Three hand valves on a CO2 chamber each need a stem that shuts tight, bleeds gas slowly and also opens fully. That makes 360 a year.

Heights are along the stem, from the axis of the valve's 3 mm side outlet:
- brass orifice: 3 mm bore, 2 mm long, its upper edge (the seat) at −3;
- smooth bore: 6 mm, from −3 to 9.7; gas must be sealed here, above the outlet;
- body thread: M8 × 0.5 internal, from 12 to 25;
- sleeve nut: 11 mm bore up to a floor at 31, then a 6.2 mm hole to 34; the floor has to stop the stem after 3 mm of opening;
- knob: 4.5 mm square hole, from 36 to 43.5 when shut, held by an M4 nut that starts at 44.

The hand applies up to 3 N·m. Proof pressure is 172 bar. The stem meets CO2, ethanol and acetone.

Torque settles the material. On the 4.4 mm drive square, 3 N·m gives 3,000/(0.208 × 4.4³) = 169 MPa of shear, more than annealed 316 stands. Aged 17-4PH bar takes it and needs no heat treatment after machining.

The tip does two jobs. A needle, 2 mm long with a 1° flank, opens about 0.08 mm² for each 0.5 mm turn, for bleeding. Behind it a 90° cone closes on the seat's edge and bears the force, so the needle doesn't jam. At 3 mm of lift the needle is clear of the orifice.

A groove from 3.5 to 5.5 takes a 3.5 × 1.5 O-ring, squeezed 17% in the 6 mm bore and still inside it when the valve is open. A 9.5 mm flange ends at 28 and meets the sleeve's floor after 3 mm.

Needle, cone, groove and thread are turned in one chucking to keep them in line; the square is milled.

CAD program (build123d, mm):

```python
"""Valve stem."""

from collections import namedtuple
from math import copysign
from build123d import *

Thread = namedtuple("Thread", "name d pitch core")
M4 = Thread("M4", 4, 0.7, 3.3)
M8_FINE = Thread("M8x0.5", 8, 0.5, 7.5)
EDGE = 0.5
FINE_EDGE = 0.3
SEAT_Z = -3
SEAT_D = 3
NEEDLE_D = 2.94
NEEDLE_L = 2
NOSE_D, LAND_D, LAND_Z = 5, 5.9, 2  # the 90 degree cone under the nose shuts the seat and bears the closing force
GLAND_Z, GLAND_W, STEM_THREAD_Z, SHANK_D = 3.5, 2, 14, 6
FLANGE_D, FLANGE_Z, FLANGE_END = 9.5, 26.5, 28  # the stem's opening stop
DRIVE = 4.4
SQUARE_Z = 36
SQUARE_END = 42.5
STEM_END = 50
STEM_RING = (3.5, 1.5)
CUT = Mode.SUBTRACT


def root(thread):
    """The diameter of a male thread's relief and of its chamfered tip."""
    return round(thread.d - 1.4 * thread.pitch, 1)


def relief(thread, tip, shoulder):
    """The diameter and the two ends of the groove that a male thread runs out into."""
    return root(thread), shoulder + copysign(max(round(2 * thread.pitch, 1), 1.4), tip - shoulder), shoulder


def stud(thread, tip, shoulder):
    """The outline of a male thread from its tip to its shoulder, with chamfer and relief."""
    d, end, _ = relief(thread, tip, shoulder)
    return [(d, tip), (thread.d, tip + copysign((thread.d - d) / 2, shoulder - tip)), (thread.d, end), (d, end), (d, shoulder)]


def barrel(d, z0, z1, edge=EDGE):
    """The outline of a cylinder with both edges chamfered."""
    return [(d - 2 * edge, z0), (d, z0 + edge), (d, z1 - edge), (d - 2 * edge, z1)]


def turned(outline, mode=Mode.ADD):
    """Revolves an outline of (diameter, z) about z."""
    with BuildSketch(Plane.XZ) as section:
        Polygon((0, outline[0][1]), *[(d / 2, z) for d, z in outline], (0, outline[-1][1]), align=None)
    revolve(section.sketch.faces(), Axis.Z, mode=mode)


def flats(across, sides, z0, z1):
    """Cuts spanner flats on a turned piece; one of them faces +y."""
    with BuildSketch(Plane.XY.offset(z0)) as waste:
        Circle(across)
        RegularPolygon(across / 2, sides, major_radius=False, rotation=90 + 180 / sides, mode=CUT)
    extrude(waste.sketch, z1 - z0, mode=CUT)


STEM_TIP = [*barrel(NEEDLE_D, SEAT_Z - NEEDLE_L, SEAT_Z, FINE_EDGE)[:2], (SEAT_D, SEAT_Z), (NOSE_D, SEAT_Z + (NOSE_D - SEAT_D) / 2)]
STEM = [*STEM_TIP, (NOSE_D, LAND_Z), (LAND_D, LAND_Z), (LAND_D, GLAND_Z),
        (STEM_RING[0], GLAND_Z), (STEM_RING[0], GLAND_Z + GLAND_W), (LAND_D, GLAND_Z + GLAND_W), (LAND_D, STEM_THREAD_Z),
        *stud(M8_FINE, STEM_THREAD_Z, FLANGE_Z), (FLANGE_D, FLANGE_Z), (FLANGE_D, FLANGE_END),
        (SHANK_D, FLANGE_END), (SHANK_D, SQUARE_END), *stud(M4, STEM_END, SQUARE_END)[::-1]]

with BuildPart() as stem:
    turned(STEM)
    flats(DRIVE, 4, SQUARE_Z, SQUARE_END)

result = stem.part
```
